This arbor joins the last train wheel of a watch to its escape wheel and steps round at ten turns a minute, five beats a second, under about 0.001 N mm. Heights start at the lower jewel's inner face; the upper jewel's is at 2.70, and both are 0.3 mm thick with 0.23 mm holes. The driving wheel (70 teeth, module 0.115, one turn a minute, axis 4.4275 mm away) lies at 2.30 to 2.50, the escape wheel with its 0.6 mm bore belongs at 0.525 to 0.675, and another wheel's rim comes within 0.265 mm of the axis between 0.15 and 0.35. The yearly need is 200,000.

Ten turns for one of a 70-tooth wheel means seven leaves. Module 0.115 is finer than our hobbing can cut, so the leaves are moulded in stainless 420. The arbor is then turned and hardened, the wheel's seat ground, and leaves and pivots polished.

- The leaves are 0.55 mm long, so the 0.2 mm wheel stays within them through the end play. At the top they run out over a 0.4 mm neck, narrower than their roots.
- Pivots of 0.22 mm have 0.01 mm of play in the jewels, and 0.05 mm chamfers lead them in. The shoulders leave 0.03 mm of end play.
- The escape wheel presses onto a 0.61 mm seat, up to a 0.8 mm shoulder.
- Below that seat the arbor is only 0.4 mm thick, which clears the passing rim by 0.065 mm.

CAD program (FreeCAD, mm):

```python
"""Escape pinion. The lower jewel's inner face, where the brief's heights start, is at Z = 1.2."""

from math import cos, degrees, radians, sin
import FreeCAD as App
import Part
from FreeCAD import Vector


def polar(r, angle, z):
    return Vector(r * cos(radians(angle)), r * sin(radians(angle)), z)


FLOOR = 1.2
CEILING = 3.9
LOW, HIGH = FLOOR + 0.015, CEILING - 0.015  # shoulders of the arbors: 0.03 of end play
TIGHT = 0.01
LEAD = 0.05
LEAF = (1.1, 0.75, 1.6)
ESCAPE_PINION = (0.115, 7, LEAF)
PIVOT = 0.22
SEAT = 0.6
ESCAPE_STEPS = [(PIVOT, 0.9, LOW), (0.4, LOW, 1.65), (SEAT + TIGHT, 1.65, 1.875), (0.8, 1.875, 3.25), (0.4, 3.8, HIGH), (PIVOT, HIGH, 4.2)]


def teeth(z, module, count, form):
    """The outline of a watch gear: radial flanks and ogive tips, one tooth along x."""
    r, half, pitch = module * count / 2, degrees(form[0] / count), 360 / count
    top, root = r + form[1] * module, r - form[2] * module
    middle = r + 0.55 * (top - r)
    outline = []
    for k in range(count):
        a = k * pitch
        gap = [
            polar(r, a + half - pitch, z),
            polar(root, a + half - pitch, z),
            polar(root, a - half, z),
            polar(r, a - half, z),
        ]
        tip = polar(top, a, z)
        outline += [Part.LineSegment(p, q).toShape() for p, q in zip(gap, gap[1:])]
        outline.append(Part.Arc(gap[-1], polar(middle, a - 0.7 * half, z), tip).toShape())
        outline.append(Part.Arc(tip, polar(middle, a + 0.7 * half, z), polar(r, a + half, z)).toShape())
    return Part.Wire(outline)


# A pinion's leaves fill the gap between the steps of its arbor.
start, end = ESCAPE_STEPS[3][2], ESCAPE_STEPS[4][1]
arbor = Part.Face(teeth(start, *ESCAPE_PINION)).extrude(Vector(0, 0, end - start))

for d, low, high in ESCAPE_STEPS:
    arbor = arbor.fuse(Part.makeCylinder(d / 2, high - low, Vector(0, 0, low)))
arbor = arbor.removeSplitter()

# Chamfers both ends of the shaft.
bottom, top = ESCAPE_STEPS[0][1], ESCAPE_STEPS[-1][2]
rims = [e for e in arbor.Edges if min(abs(e.CenterOfMass.z - bottom), abs(e.CenterOfMass.z - top)) < 1e-5]
result = arbor.makeChamfer(LEAD, rims)
Part.show(result)
```
